A 4.7 kg battery drops into a drone from above, and its lid is part of the aircraft's skin. Design the handle round the lid's rear: it lies flush in flight, lifts the battery out, and locks it in when folded down.

Datum: the pivot axis, 7 below the skin at the lid's side edges. The 3 mm pivot pins stand out of the lid at 74 either side of the centre. The lid's edge runs at 74 either side and ends 126 aft. The opening in the skin is 92 either side, narrows from 32 aft on to 86 at its rear edge, and ends 148 aft. On a ledge round it lies a foam strip, whose top is 3.9 below the skin until the handle presses on it; rain that passes between lid and handle drains away below.

Fixed 4 mm catch pins lie 18 below the pivots, from 74 outward. Foam under the battery pushes it up, so a hook under these pins needs no play. In the middle of the lid's rear edge a sprung latch, 16 wide, moves 5 mm forward to release; its underside is 16.8 below the skin.

Lifting or rebound puts 46 N on the handle, half on each side. Rain, bare hands. 50 a year.

The handle fills the gap between lid and opening, so it is a U: two side strips, 17 mm wide at the pivots and about 12 near the rear, and a grip bar of 21 mm at the rear. Seams of 0.6 mm run along both edges. It is 4.5 mm thick, measured upright, and follows the skin's curve, which sintering in PA12 gives without a tool; paint matches it to the body. The side strips slope by nearly 40°, so square to the skin they are about 3.5 mm thick.

A hook 4 mm thick hangs from each side strip at the pivot. Folded down, its lip lies under the catch pin and holds the battery in; raised, it swings clear. At 23 N the hook's neck, 5.8 mm wide, sees about 6 MPa. A cone round each 3.2 mm pivot hole stiffens the hook's root.

A 13 mm wide tongue under the grip bar ends in a lip that the latch covers by nearly 4 mm, so its 5 mm travel frees it.

The part in build123d (millimetres):

```python
"""Rear handle, folded down, in the aircraft's coordinates: x to the right, y forward from the nose, z up from the ground.

A station s is a distance aft of the nose, so y = -s. The pivot axis, the brief's datum, lies at s = 508, at the height of PIVOTS[1].
"""

import math
from bisect import bisect
from functools import cache
from build123d import *

WATERLINE = 383  # widest line of body and inner wing, above the ground
EDGE = 2.8
LEADING = [(0, 0), (28, 4), (57, 26), (80, 68), (100, 120), (122, 168), (153, 208), (198, 234), (245, 247), (300, 254), (400, 257), (500, 257), (580, 257), (610, 258), (640, 266), (678, 291), (760, 355), (905, 472), (930, 492)]  # x, s
TRAILING = [(0, 830), (35, 816), (62, 780), (82, 742), (102, 708), (140, 665), (192, 631), (251, 612), (300, 604), (365, 599), (490, 597), (570, 597), (605, 599), (640, 607), (678, 622), (760, 658), (905, 722), (930, 733)]  # x, s
DIHEDRAL = [(0, 0), (250, 0), (450, 3), (600, 8), (680, 15), (905, 41), (930, 44)]  # x, rise
THICKNESS = [(0, 46), (300, 46), (500, 45), (640, 42), (905, 28), (930, 26)]  # x, wing thickness
CAMBER = 0.2  # of the thickness
BODY = [(0, 0, 0, 2.2, 140), (5, 20, 17, 2.2, 140), (20, 39, 32, 2.2, 140), (63, 64, 49, 2.3, 136), (120, 84, 59, 2.6, 130), (181, 98, 64, 3, 123), (260, 109, 66, 3.5, 116), (350, 112, 66, 3.8, 112), (470, 103, 65, 3.8, 109), (625, 79, 58, 3.1, 106), (740, 62, 51, 2.5, 106), (830, 50, 45, 2.3, 106), (970, 34, 39, 2.3, 106), (1115, 24, 35, 2.3, 106), (1300, 20, 31, 2.3, 106), (1492, 22, 15, 2.3, 106)]
ROOT_X, PANEL_X, TIP_X = 189, 565, 905  # where body, straight wing and swept wing end
SPANS = ((-ROOT_X, ROOT_X), (ROOT_X, PANEL_X), (PANEL_X, TIP_X))
BOOM_S = 740
MID_S = 363  # between the hatches
HATCH = (63, 92, 656)  # front, half width, rear
LID_T = 4.5
SEAM = 0.6
PACKS = ((214, 181, 215, 338), (487, 470, 508, 634))  # stations of the case, button, handle pivot and the lid's rear edge, for the front battery and the rear one
HANDLE_X, KNUCKLE, CATCH = 74, 7, 18  # the lid's edge beside the handle; depth of the pivot under the skin; depth of the catch pin below the pivot


def curve(rows, column=1):
    """A batten through one column of a table, over its first column: a natural cubic spline."""
    xs, ys = zip(*sorted((r[0], r[column]) for r in rows))
    steps = [b - a for a, b in zip(xs, xs[1:])]
    rates = [(b - a) / h for a, b, h in zip(ys, ys[1:], steps)]
    bends = [0.0] * len(xs)
    for _ in range(30):
        for k in range(1, len(steps)):
            bends[k] = (6 * (rates[k] - rates[k - 1]) - steps[k - 1] * bends[k - 1] - steps[k] * bends[k + 1]) / (2 * (steps[k - 1] + steps[k]))

    def value(x):
        k = min(max(bisect(xs, x) - 1, 0), len(steps) - 1)
        t = (x - xs[k]) / steps[k]
        return (1 - t) * ys[k] + t * ys[k + 1] + (((1 - t) ** 3 - (1 - t)) * bends[k] + (t**3 - t) * bends[k + 1]) * steps[k] ** 2 / 6

    return value


def solve(f, a, b):
    """Where f changes its sign between a and b."""
    rising = f(a) < f(b)
    for _ in range(36):
        a, b = ((a + b) / 2, b) if (f((a + b) / 2) < 0) == rising else (a, (a + b) / 2)
    return (a + b) / 2


def spread(a, b, count):
    return [a + (b - a) * k / (count - 1) for k in range(count)]


def cos(degrees):
    return math.cos(math.radians(degrees))


def both_sides(rows):
    return [(-x, s) for x, s in rows[1:]] + rows


leading, trailing = (lambda x, f=curve(both_sides(rows)): f(x) for rows in (LEADING, TRAILING))
rise = curve(DIHEDRAL)
thickness = curve(THICKNESS)
crown, keel, fullness, hump = (curve([(math.sqrt(r[0]), *r[1:]) for r in BODY], k) for k in (1, 2, 3, 4))


def naca(f):
    """Half thickness of a four-digit aerofoil of thickness 1, at the fraction f of its chord."""
    return 5 * (0.2969 * math.sqrt(f) - 0.126 * f - 0.3516 * f**2 + 0.2843 * f**3 - 0.1036 * f**4)


def chordwise(t):
    """Fraction of the chord, for t from 0 at the nose to 1 or -1 at the trailing edge: close steps at both ends."""
    return (1 - cos(168 * t)) / (1 - cos(168))


def body_depth(x, s, up, width):
    """How far the hump of the body stands above (up = 1) or below the waterline."""
    k = math.sqrt(max(s, 0))
    return (crown if up > 0 else keel)(k) * math.sqrt(max(1 - (abs(x) / width) ** fullness(k), 0)) / (1 + (abs(x) / hump(k)) ** 3.5)


def skin_z(x, s, up):
    """Height of the upper (up = 1) or lower skin: the aerofoil, blended with the hump of the body."""
    x = abs(x)
    f = min(max((s - leading(x)) / (trailing(x) - leading(x)), 0), 1)
    share = min(max((x - 70) / 150, 0), 1)
    wing = thickness(x) * (naca(f) + up * CAMBER * 4 * f * (1 - f)) * share * share * (3 - 2 * share)
    edge, inward = (leading, 1) if s < 428 else (trailing, -1)
    width = solve(lambda w: edge(w) + inward * (max(w - ROOT_X, 0) / 17) ** 2 - s, 0, 420)  # the hump fades out over the wing's root
    body = body_depth(x, s, up, max(width, 1e-6)) * math.sqrt(max(1 - (max(s - 745, 0) / 85) ** 3, 0))
    return WATERLINE + rise(x) + up * (math.hypot(wing, body) + EDGE / 2 * f)


def skin_point(x, t):
    """t runs round the section at x: from -1 at the lower trailing edge over the nose to 1 at the upper."""
    s = leading(x) + (trailing(x) - leading(x)) * chordwise(t)
    return Vector(x, -s, skin_z(x, s, 1 if t > 0 else -1))


def closed(points):
    """A section: one spline round the nose, shut by the trailing edge."""
    return Wire([Edge.make_spline(points, parameters=list(range(len(points)))), Edge.make_line(points[-1], points[0])])


def under_skin(x, t, depth, half=0):
    """The point depth under the skin (over it, if negative); half is half the thickness of a square-edged rib that must stay inside."""
    along = skin_point(x, min(t + 0.004, 1)) - skin_point(x, max(t - 0.004, -1))
    out = Vector(0, along.Z, -along.Y).normalized()
    lean = out.dot(skin_point(x + 1, t) - skin_point(x - 1, t)) / 2
    return skin_point(x, t) + Vector(0, min(depth, 0) * t**16, 0) - out * (depth * math.hypot(1, lean) + half * abs(lean))


@cache
def wing_section(x, depth, half=0):
    end = solve(lambda t: (skin_point(x, t) - skin_point(x, -t)).length - 2 * depth - 2, 0.5, 1) if depth > 0 else 1
    return [under_skin(x, t, depth, half) if depth else skin_point(x, t) for t in spread(-end, end, 33)]


def lofted(section, x0, x1):
    return Solid.make_loft([section(x) for x in spread(x0, x1, 37 if x0 < 0 else 19)])


def wing_solid(span, depth=0):
    """Body (0), straight wing (1) or swept wing (2), depth under the skin."""
    return lofted(lambda x: closed(wing_section(x, depth)), *SPANS[span])


def at(x, s, z):
    return Vector(x, -s, z)


def slab(x, y, z):
    """A box between pairs of coordinates."""
    return Solid.make_box(*(abs(b - a) for a, b in (x, y, z)), Plane((min(x), min(y), min(z))))


def block(x=(-1000, 1000), s=(-100, 1600), z=(0, 700)):
    return slab(x, (-s[0], -s[1]), z)


def rod(a, b, d):
    a, b = Vector(a), Vector(b)
    return Solid.make_cylinder(d / 2, (b - a).length, Plane(a, z_dir=b - a))


def prism(sketch, z0, z1):
    return Solid.extrude(Pos(0, 0, z0) * sketch.face(), (0, 0, z1 - z0))


def frame(origin, z, x=None):
    return Location(Plane(origin=origin, x_dir=x, z_dir=z))


def on_skin(x, s, up=1):
    """The tangent plane of the upper skin, or of the lower (up = -1); z points up."""
    normal = Vector(skin_z(x - 1, s, up) - skin_z(x + 1, s, up), skin_z(x, s + 1, up) - skin_z(x, s - 1, up), 2)
    return frame(at(x, s, skin_z(x, s, up)), normal, Vector(normal.Z, 0, -normal.X))


def largest(shape):
    return max(shape.solids(), key=lambda solid: len(solid.faces()))


def placed(shape, place=None):
    """The piece itself, turned in its own coordinates if that is how it lies in the sintering machine."""
    with BuildPart() as piece:
        add(largest(shape).moved(place or Location()))
    return piece.part


PIVOTS = [at(HANDLE_X, pack[2], skin_z(HANDLE_X, pack[2], 1) - KNUCKLE) for pack in PACKS]
LATCHES, BUTTONS = ([on_skin(0, pack[k]) for pack in PACKS] for k in (3, 1))


def hull(lowered=0):
    return wing_solid(0).moved(Pos(0, 0, -lowered))


@cache
def hatch(grow=0):
    """Outline of both top hatches together."""
    front, half, rear = HATCH
    with BuildSketch() as outline:
        with BuildLine():
            ThreePointArc((-76, -92), (0, -front), (76, -92))
            Polyline((76, -92), (half, -200), (half, -540), (half - 6, -rear), (6 - half, -rear), (-half, -540), (-half, -200), (-76, -92))
        make_face()
        for s, radius in ((92, 42), (200, 400), (540, 900), (rear, 24)):
            fillet([v for v in outline.vertices() if abs(v.Y + s) < 0.01], radius)
        if grow:
            offset(amount=grow)
    return outline.sketch


def lid_outline(which, grow):
    """The lid without its handle."""
    _, _, pivot, rear = PACKS[which]
    first, nose = (0, MID_S + SEAM / 2)[which], pivot - 0.6
    right = [(110, -first), (110, -nose), (HANDLE_X + 9, -nose), (HANDLE_X, -nose + KNUCKLE), (HANDLE_X, -rear + 0.8 * (1 - which))]
    with BuildSketch() as outline:
        Polygon(*[(-x, y) for x, y in right], *right[::-1], align=None)
        fillet(outline.vertices().group_by(Axis.Y)[0], 16)
        if grow:
            offset(amount=grow, kind=Kind.INTERSECTION)
    return outline.sketch


def pivot_way(which, first, last, d):
    p = PIVOTS[which]
    return [rod((k * first, p.Y, p.Z), (k * last, p.Y, p.Z), d) for k in (1, -1)]


which = 1

p, last = PIVOTS[which], (MID_S - SEAM / 2, BOOM_S)[which]
with BuildPart() as hook:
    with BuildSketch(Plane.YZ.offset(HANDLE_X + 0.4)):
        Polygon((0, 0), *((-aft, skin_z(HANDLE_X + 4.4, aft - p.Y, 1) - p.Z - 1) for aft in (0.4, 13)), (-9, -CATCH + 4), (-7, -CATCH - 8), (7, -CATCH - 8), (7, -CATCH - 4), (1.5, -CATCH - 2), (-2.2, -CATCH - 2), (-2.2, -CATCH + 5), (3, -5), align=None)
    extrude(amount=4)
    add(frame((HANDLE_X + 0.4, 0, 0), (1, 0, 0), (0, -1, 0)) * Solid.make_cone(KNUCKLE - 1, 1, 5.4))
with BuildPart() as tongue:
    with BuildSketch(Plane.YZ):
        Polygon((-5.6, -2), (-10, -2), (-10, -20.5), (-4, -20.5), (-0.8, -17.8), (-0.8, -17), (-5.6, -17), align=None)
    extrude(amount=6.5, both=True)
with BuildPart() as piece:
    add(prism(hatch(-SEAM), 400, 520))
    add(block(s=(-p.Y - 0.2, last)), mode=Mode.INTERSECT)
    add(prism(lid_outline(which, SEAM), 390, 530), mode=Mode.SUBTRACT)
    add(hull(), mode=Mode.INTERSECT)
    add(hull(LID_T), mode=Mode.SUBTRACT)
    add([Pos(0, p.Y, p.Z) * h for h in (hook.part, hook.part.mirror(Plane.YZ))] + [LATCHES[which] * tongue.part])
    add(pivot_way(which, HANDLE_X - 1, HANDLE_X + 20, 3.2), mode=Mode.SUBTRACT)

result = placed(piece.part)
```
